This is the fixed internal gear of a 50:1 strain wave reducer, 3,000 a year. Take its seat in the housing as z = 0, with the motor side positive.

The housing bore is 109 H5 and its outer face lies at z = 17. Twelve M5 bolts on a 100 circle, from 15°, come through the seat and reach 10.5 mm in. Two 4 mm dowels on the same circle, at 60° and 240°, stand 3 mm proud. An 88 x 1.5 O-ring in the housing, in a groove 2 mm wide, seals against the ring's seat.

A flexible cup with 100 teeth runs inside from z = 3.5 to 18.5. Its tips stand 86.2 across the long axis and 83.0 across the short one. To suit its teeth, a space must be 1.525 wide at 84.0 diameter, 0.826 at 85.25 and 0.21 at the root.

The motor adapter has a 90 H7 recess and a 105 x 1.5 O-ring. It must seat on the housing only. Torque is 76 N m rated and 382 at worst, in grease.

A ratio of 50 with 100 cup teeth needs 102 spaces. Tips at 83.8 mm give 1.2 mm of engagement on the long axis and 0.4 mm clearance on the short one. Roots at 86.5 leave 0.15 mm.

The ring is sand cast in ductile iron, of a pearlitic grade because the flanks slide under pressure and must not wear. It is turned, ground on seat and pilot, then broached true to them. The teeth run straight through, so a broach can cut them all.

The 90 mm pilot stands 3 mm above the housing and is bored to 88, clear of the cup. The face beside it lies 0.2 mm under the housing's, so the adapter cannot bear on it. A step from 109 to 105, 1.15 mm under the housing face, forms the floor and inner side of the O-ring's groove.

Bolt threads are blind, which keeps grease in. Dowel holes of 4.2 only clock the ring; the ground outside centres it.

The part in CadQuery (millimetres):

```python
"""Circular spline."""

import math
import cadquery as cq

AT_HOUSING = 22.5  # stations along the unit's axis, from its output face; the cup's foot stands at this one
AT_SPLINE = 40  # this ring's seat, which is z = 0 in the part
AT_FACE = 57  # input face of the mounting flange
EDGE = 0.5  # chamfer of outer edges and lead-ins
BREAK = 0.3  # chamfer of small edges
SLIP = 0.01  # the ground outside, h6, is drawn this much under the housing's bore
CASE_PCD = 100
CASE_BOLTS = 12
CASE_ANGLE = 15
CASE_BOLT_D = 5
CASE_THREAD_L, CASE_DRILL_L = 12, 14
SPLINE_D = 109
GROOVE_D = 105  # the step down to here and the housing's bore form the groove for the adapter's 105 x 1.5 O-ring
GROOVE_DEPTH = 1.15
FACE_RELIEF = 0.2  # the ring gear's face lies this far under the housing's, so that the motor adapter seats on the housing alone
PILOT_D, PILOT_ROUND = 90, 0.5  # h7, centres the motor adapter
PILOT_BORE = 88
PILOT_L = 3
MODULE = 0.8
CUP_TEETH = 100
RING_TEETH = CUP_TEETH + 2
WAVE = MODULE  # cam, races and balls stand this much out on the long axis, and as much in on the short one
TOOTH_H = 2 * MODULE
MESH_DEPTH = 1.2  # on the long axis, in the balls' plane
TIP_GAP = 0.15
SPACE_W = (1.525, 0.826, 0.21)  # of a ring space, at the top, middle and root of its flank, which is conjugate to the cup's teeth
ENTRY_H, ENTRY_W = 0.1, 1.8  # the ring's tips are eased over this height, to a space of this width
CUP_BORE = 80  # H7, takes the outer race
CUP_L = 36
CUP_RIM = 0.7  # under the teeth
TOOTH_LEAD = 1.8  # the teeth are chamfered over this length at the motor end, and over half of it at the seat
CUP_ROOT_D = CUP_BORE + 2 * CUP_RIM
CUP_TIP_D = CUP_ROOT_D + 2 * TOOTH_H
RING_TIP_D = CUP_TIP_D + 2 * (WAVE - MESH_DEPTH)
RING_ROOT_D = CUP_TIP_D + 2 * (WAVE + TIP_GAP)
BROACH_D = RING_TIP_D - 2 * TIP_GAP  # the bore before the teeth are cut
DOWEL_DEPTH = 8.5
DOWEL_FREE = 4.2  # in the piece that slides on: its pilot centres it, the dowels clock it, and the bolts' grip carries the torque
SPLINE_DOWEL_ANGLE = 60
AT_MOUTH = AT_HOUSING + CUP_L
SPLINE_W = AT_FACE - AT_SPLINE
SPLINE_FACE = SPLINE_W - FACE_RELIEF
DRILL_POINT = 140
PITCH = {2.5: 0.45, 4: 0.7, 5: 0.8, 6: 1, 8: 1.25, 10: 1.5}  # ISO metric coarse


def polar(radius, angle):
    return radius * math.cos(math.radians(angle)), radius * math.sin(math.radians(angle))


def circle_of(pcd, count, start=0):
    return [polar(pcd / 2, start + 360 * k / count) for k in range(count)]


CASE_AT = circle_of(CASE_PCD, CASE_BOLTS, CASE_ANGLE)
SPLINE_DOWEL_AT = circle_of(CASE_PCD, 2, SPLINE_DOWEL_ANGLE)


def outline(corners):
    """The points of a half section, from corners (radius, z) or (radius, z, chamfer)."""
    points = []
    for before, (r, z, *cut), after in zip(corners[-1:] + corners, corners, corners[1:] + corners[:1]):
        for other in (before, after) if cut else ():
            step = cut[0] / math.dist((r, z), other[:2])
            points.append((r + (other[0] - r) * step, z + (other[1] - z) * step))
        if not cut:
            points.append((r, z))
    return points


def half_section(corners):
    return cq.Workplane("XZ").polyline(outline(corners)).close()


def blind_hole(d, depth, thread=0, thread_depth=0):
    """What a drill, and a tap after it, take out below z = 0."""
    point = d / 2 / math.tan(math.radians(DRILL_POINT / 2))
    mouth = [(thread / 2, 0), (thread / 2, -thread_depth), (d / 2, -thread_depth)] if thread else [(d / 2 + BREAK, 0), (d / 2, -BREAK)]
    return half_section([(0, 0), *mouth, (d / 2, -depth), (0, -depth - point)]).revolve(360, (0, 0, 0), (0, 1, 0))


def tapped_hole(thread, thread_depth, depth):
    return blind_hole(thread - PITCH[thread], depth, thread, thread_depth)


def from_seat(hole, points):
    """The hole at each of the points, drilled upwards from the seat."""
    tool = hole.rotate((0, 0, 0), (1, 0, 0), 180).val()
    return cq.Workplane("XY").pushPoints(points).eachpoint(lambda loc: tool.moved(loc))


def ring_flanks():
    """Each flank of the circular spline, anticlockwise, as its tip and the three points of its arc. A space lies on the cam's long axis."""
    top = RING_TIP_D + 2 * ENTRY_H
    flank = list(zip((RING_TIP_D, top, (top + RING_ROOT_D) / 2, RING_ROOT_D), (ENTRY_W, *SPACE_W)))
    return [[polar(d / 2, 90 + 360 * k / RING_TEETH + way * math.degrees(width / d)) for d, width in flank] for k in range(RING_TEETH) for way in (-1, 1)]


SPLINE_SECTION = [
    (BROACH_D / 2, TOOTH_LEAD / 2), (RING_ROOT_D / 2 + TIP_GAP, 0), ((SPLINE_D - SLIP) / 2, 0, 2 * EDGE),
    ((SPLINE_D - SLIP) / 2, SPLINE_W - GROOVE_DEPTH), (GROOVE_D / 2, SPLINE_W - GROOVE_DEPTH), (GROOVE_D / 2, SPLINE_FACE, BREAK),
    (PILOT_D / 2, SPLINE_FACE), (PILOT_D / 2, SPLINE_W + PILOT_L), (PILOT_BORE / 2, SPLINE_W + PILOT_L),
    (PILOT_BORE / 2, AT_MOUTH - AT_SPLINE), (BROACH_D / 2, AT_MOUTH - AT_SPLINE - TOOTH_LEAD),
]

spline = (
    half_section(SPLINE_SECTION)
    .revolve(360, (0, 0, 0), (0, 1, 0))
    .faces(">Z")
    .edges(cq.selectors.RadiusNthSelector(1))
    .fillet(PILOT_ROUND)
)

flanks = ring_flanks()
teeth = cq.Workplane("XY").moveTo(*flanks[-1][1])
for before, left, right in zip(flanks[-1:] + flanks[1::2], flanks[::2], flanks[1::2]):
    teeth = (
        teeth.lineTo(*before[0])
        .lineTo(*left[0])
        .lineTo(*left[1])
        .threePointArc(left[2], left[3])
        .lineTo(*right[3])
        .threePointArc(right[2], right[1])
    )
spline = spline.cut(teeth.close().extrude(SPLINE_W + PILOT_L, combine=False))

spline = spline.cut(from_seat(tapped_hole(CASE_BOLT_D, CASE_THREAD_L, CASE_DRILL_L), CASE_AT))
spline = spline.cut(from_seat(blind_hole(DOWEL_FREE, DOWEL_DEPTH), SPLINE_DOWEL_AT))

result = spline
```
